This part closes the front of a 750 W servo motor, carries the front shaft bearing and mounts the motor on a reducer.

Datum: the reducer's face, z to the rear, x and y square to the motor's flats.
- Reducer: 60 H7 recess, 3 deep; M6 threads on a 100 circle, at 45°.
- Frame: begins at z = 9, 80 across flats, bore 73, M4 threads at (35, 22) and its quarter turns.
- Bearing: 20 x 42 x 12, at z = 4 to 16, locked without play by a stock bevelled ring for a 42 bore, 1.6 thick, 15° bevel.
- Shaft: 20 across.
- Winding: begins at z = 21 within radius 25, at 19.3 beyond radius 28.

Room across is 100 square. The bearing brings 476 N across, 217 N forward and 77 N rearward; the frame brings 7.1 N·m. Indoors, dust and splash. 20,000 a year.

20,000 a year justify a die-casting in A380, with 0.5 mm of stock on its turned faces. An 85 mm square, 8 thick, leaves 7.1 mm from each M6 centre to the edge.

The 59.98 pilot stands 2 high, clear of the recess's floor. At the rear a 72.92 spigot, 3 long, centres the frame with 0.08 play. The M4 heads are sunk 4.4 so that the reducer's face stays free.

The bearing sits in a boss bored 42.01. The seat's floor at z = 4 takes the forward pull. Behind the bearing, a groove 44.9 across has a 15° rear flank, against which the ring wedges; 2.3 mm of wall remains outside it. The boss ends at 19.5, 1.5 short of the winding.

Eight ribs, 2.5 thick at their tips, join boss and spigot. The pockets between them go down to z = 3.5, which keeps the casting's sections even.

The model, in CadQuery:

```python
"""Flange."""

import math
import cadquery as cq

FRAME_W = 80
LOBE_R = 5
FLUTE_R = 8
TIE_A = FRAME_W / 2 - LOBE_R  # the centre of a lobe
TIE_B = TIE_A - FLUTE_R - LOBE_R
TIE_R = math.hypot(TIE_A, TIE_B)
TIE_ANGLE = math.degrees(math.atan2(TIE_B, TIE_A))
COVER_SCREW_ANGLE = 90 - TIE_ANGLE
STOCK = 0.5  # on the die castings' machined faces
ROOT_R = 0.7  # inside corners of castings and mouldings
LEAD_IN = 0.5
CLEARANCE_HOLE = {3: 3.4, 4: 4.5}
FLANGE_W = 85
FLANGE_T = 8
FLANGE_CORNER_R = 6
LAND_H = 1
MOUNT_PCD = 100
MOUNT_HOLE_D = 6.6
MOUNT_CHAMFER = 0.5
PILOT_D = 59.98
PILOT_H = 2
RECESS_D = 31
RECESS_DEPTH = 3.3
SHAFT_HOLE_D = 24
TIE_CBORE_D = 8.5
TIE_CBORE_DEPTH = 4.4
SPIGOT_H = 3
SPIGOT_PLAY = 0.08
FLANGE_BOSS_D = 50
FLANGE_BOSS_END = 19.5
FLANGE_POCKET_D = 68
FLANGE_WEB = 3.5
FLANGE_RIBS = 8
RIB_T = 2.5
LIGHTENING_D = 6
CORE_PIN = (3.2, 39.6, 18.5)  # across, radius, degrees from a flat's middle
FRONT_BEARING = (20, 42, 12, 27)
FRONT_BEARING_AT = 4
FRONT_SEAT_D = 42.01
BEARING_RELIEF_D = 35
BEARING_RELIEF = 0.7
CIRCLIP_D = 43.8  # as seated; it opens further behind a narrower bearing
CIRCLIP_RIM_T = 1.3
CIRCLIP_BEVEL = 15
CIRCLIP_GROOVE_D = 44.9
CIRCLIP_GROOVE_W = 1.6  # at its floor; its front wall stays clear of the ring
CIRCLIP_AT = FRONT_BEARING_AT + FRONT_BEARING[2]
FRAME_AT = FLANGE_T + LAND_H
FRAME_FRONT_BORE = 73


def tan(degrees):
    return math.tan(math.radians(degrees))


def polar(radius, degrees):
    return radius * math.cos(math.radians(degrees)), radius * math.sin(math.radians(degrees))


def ring_of(radius, count, start):
    return [polar(radius, start + k * 360 / count) for k in range(count)]


def turned(points):
    """A solid turned about the axis, from the (radius, z) of its half section."""
    return cq.Workplane("XZ").polyline(points).close().revolve(360, (0, 0, 0), (0, 1, 0))


def fluted(z=0):
    """The motor's outline: four flats, eight lobes, and four flutes that clear the mounting bolts."""
    outline = cq.Workplane("XY", origin=(0, 0, z)).moveTo(TIE_A + LOBE_R, -TIE_B)
    for c, s in [(1, 0), (0, 1), (-1, 0), (0, -1)]:
        at = lambda x, y: (c * x - s * y, s * x + c * y)
        outline = (
            outline.lineTo(*at(TIE_A + LOBE_R, TIE_B))
            .tangentArcPoint(at(TIE_A, TIE_B + LOBE_R), relative=False)
            .tangentArcPoint(at(TIE_B + LOBE_R, TIE_A), relative=False)
            .tangentArcPoint(at(TIE_B, TIE_A + LOBE_R), relative=False)
        )
    return outline.close()


def cone(d, z_from, z_to, draft):
    """A round boss or core, d across at z_from, that narrows toward z_to."""
    return turned([(0, z_from), (d / 2, z_from), (d / 2 - abs(z_to - z_from) * tan(draft), z_to), (0, z_to)])


def cones_at(points, d, z_from, z_to, draft):
    """The same cone at each of the points."""
    core = cone(d, z_from, z_to, draft).val()
    return cq.Workplane("XY").pushPoints(points).eachpoint(lambda loc: core.moved(loc))


def rims(part, *places):
    """Whole circles about the axis, each the nearest to a (radius, z)."""
    circles = [edge for edge in part.edges("%CIRCLE").vals() if edge.IsClosed()]
    return [min(circles, key=lambda edge: abs(edge.radius() - radius) + abs(edge.Center().z - z)) for radius, z in places]


FLANGE_FRONT = [(PILOT_D / 2 - LEAD_IN, -PILOT_H), (PILOT_D / 2, LEAD_IN - PILOT_H), (PILOT_D / 2, 0)]
FLANGE_RECESS = [(RECESS_D / 2 + 0.3, -PILOT_H), (RECESS_D / 2, 0.3 - PILOT_H), (RECESS_D / 2, RECESS_DEPTH - PILOT_H), (SHAFT_HOLE_D / 2, RECESS_DEPTH - PILOT_H)]
FLANGE_SPIGOT_D = FRAME_FRONT_BORE - SPIGOT_PLAY
FLANGE_SPIGOT = [(FLANGE_SPIGOT_D / 2 - LEAD_IN, FRAME_AT + SPIGOT_H), (FLANGE_SPIGOT_D / 2, FRAME_AT + SPIGOT_H - LEAD_IN), (FLANGE_SPIGOT_D / 2, FRAME_AT)]
FLANGE_SEAT = [
    (FRONT_SEAT_D / 2 + LEAD_IN, FLANGE_BOSS_END), (FRONT_SEAT_D / 2, FLANGE_BOSS_END - LEAD_IN), (FRONT_SEAT_D / 2, FRONT_BEARING_AT),
    (BEARING_RELIEF_D / 2, FRONT_BEARING_AT), (BEARING_RELIEF_D / 2, FRONT_BEARING_AT - BEARING_RELIEF),
    (SHAFT_HOLE_D / 2, FRONT_BEARING_AT - BEARING_RELIEF), (SHAFT_HOLE_D / 2, RECESS_DEPTH - PILOT_H)]


def circlip_flank(radius):
    """The point at this radius on the cone where the ring's bevel meets its groove."""
    return radius, CIRCLIP_AT + CIRCLIP_RIM_T + (CIRCLIP_D / 2 - radius) * tan(CIRCLIP_BEVEL)


CIRCLIP_FLANK = [circlip_flank(CIRCLIP_GROOVE_D / 2), circlip_flank(FRONT_SEAT_D / 2 - 1)]
CIRCLIP_GROOVE_AT = CIRCLIP_FLANK[0][1] - CIRCLIP_GROOVE_W
CORE_PINS = [*ring_of(CORE_PIN[1], 4, -CORE_PIN[2]), *ring_of(CORE_PIN[1], 4, CORE_PIN[2])]


def flange_pocket(z):
    """The core between two ribs, from z down to the web."""
    def corner(radius, side):
        return polar(radius, side * (180 / FLANGE_RIBS - math.degrees(math.asin(RIB_T / 2 / radius))))

    inner, outer = FLANGE_BOSS_D / 2, FLANGE_POCKET_D / 2
    sector = (
        cq.Sketch()
        .segment(corner(inner, -1), corner(outer, -1))
        .arc(corner(outer, -1), (outer, 0), corner(outer, 1))
        .segment(corner(outer, 1), corner(inner, 1))
        .arc(corner(inner, 1), (inner, 0), corner(inner, -1))
        .assemble()
        .vertices()
        .fillet(2)
    )
    return (
        cq.Workplane("XY", origin=(0, 0, z))
        .placeSketch(sector)
        .extrude(FLANGE_WEB - z, taper=3.5)
        .faces("<Z")
        .edges()
        .fillet(1)
    )


def flange_casting():
    """The flange as it leaves the die, parted at the plate's rear face."""
    spigot_end, boss_end = FRAME_AT + SPIGOT_H, FLANGE_BOSS_END + STOCK
    plate = cq.Sketch().rect(FLANGE_W, FLANGE_W).vertices().fillet(FLANGE_CORNER_R)
    flange = (
        cq.Workplane("XY", origin=(0, 0, FLANGE_T))
        .placeSketch(plate)
        .extrude(-FLANGE_T - STOCK, taper=1.7)
        .union(fluted(FLANGE_T).extrude(LAND_H + STOCK, taper=4))
        .union(cone(PILOT_D + 2.5 * STOCK, -STOCK, -PILOT_H - STOCK, 4))
        .union(cone(FLANGE_SPIGOT_D + 2.5 * STOCK, FRAME_AT, spigot_end, 3))
        .union(cone(FLANGE_BOSS_D - 0.2, spigot_end, boss_end, 2))
    )
    pocket = flange_pocket(spigot_end)
    for k in range(FLANGE_RIBS):
        flange = flange.cut(pocket.rotate((0, 0, 0), (0, 0, 1), k * 360 / FLANGE_RIBS))
    flange = (
        flange.cut(cone(FRONT_SEAT_D - STOCK, boss_end, FRONT_BEARING_AT + STOCK, 2.2))
        .cut(cone(BEARING_RELIEF_D - STOCK, FRONT_BEARING_AT + STOCK, FRONT_BEARING_AT - BEARING_RELIEF + STOCK, 10))
        .cut(cone(SHAFT_HOLE_D - STOCK, FRONT_BEARING_AT, 0, 5))
        .cut(cone(RECESS_D - STOCK, -PILOT_H - STOCK, RECESS_DEPTH - PILOT_H - STOCK, 5))
    )
    roots = rims(flange, (PILOT_D / 2, -STOCK), (RECESS_D / 2, RECESS_DEPTH - PILOT_H - STOCK), (FLANGE_SPIGOT_D / 2, FRAME_AT + STOCK),
                 (FRONT_SEAT_D / 2, FRONT_BEARING_AT + STOCK))
    mounts = ring_of(MOUNT_PCD / 2, 4, 45)
    return (
        flange.newObject(roots)
        .fillet(ROOT_R)
        .cut(cones_at(mounts, MOUNT_HOLE_D - 0.2, FLANGE_T, -STOCK, 3.3))
        .cut(cones_at(mounts, MOUNT_HOLE_D + 2 * MOUNT_CHAMFER, FLANGE_T, FLANGE_T - 2 * MOUNT_CHAMFER, 45))
        .cut(cones_at(ring_of(TIE_R, 4, TIE_ANGLE), TIE_CBORE_D - STOCK, -STOCK, TIE_CBORE_DEPTH - STOCK, 5))
        # lightening holes under the frame's plain lobes
        .cut(cones_at(ring_of(TIE_R, 4, COVER_SCREW_ANGLE), LIGHTENING_D, FRAME_AT + STOCK, FLANGE_WEB, 4))
        .cut(cones_at(CORE_PINS, CORE_PIN[0], FRAME_AT + STOCK, FLANGE_WEB, 4))
    )


far, front, rear = FLANGE_W, -PILOT_H - 1, FLANGE_BOSS_END + 1
flange = (
    flange_casting()
    .cut(turned([(0, front), (0, RECESS_DEPTH - PILOT_H), *FLANGE_RECESS[::-1], *FLANGE_FRONT, (far, 0), (far, front)]))
    .cut(turned([(FLANGE_SPIGOT[0][0], rear), *FLANGE_SPIGOT, (far, FRAME_AT), (far, rear)]))
    .cut(turned([(0, rear), (far, rear), (far, FLANGE_BOSS_END), *FLANGE_SEAT, (0, FLANGE_SEAT[-1][1])]))
    .cut(turned([(0, CIRCLIP_GROOVE_AT), (CIRCLIP_GROOVE_D / 2, CIRCLIP_GROOVE_AT), *CIRCLIP_FLANK, (0, CIRCLIP_FLANK[1][1])]))
)

# drilled from the front, where y is mirrored
from_front = cq.Workplane(cq.Plane(origin=(0, 0, 0), xDir=(1, 0, 0), normal=(0, 0, -1)))
result = (
    flange.copyWorkplane(from_front)
    .pushPoints(ring_of(MOUNT_PCD / 2, 4, 45))
    .hole(MOUNT_HOLE_D, 2 * FLANGE_T)
    .copyWorkplane(from_front)
    .pushPoints(ring_of(TIE_R, 4, -TIE_ANGLE))
    .cboreHole(CLEARANCE_HOLE[4], TIE_CBORE_D, TIE_CBORE_DEPTH, FRAME_AT)
)
```
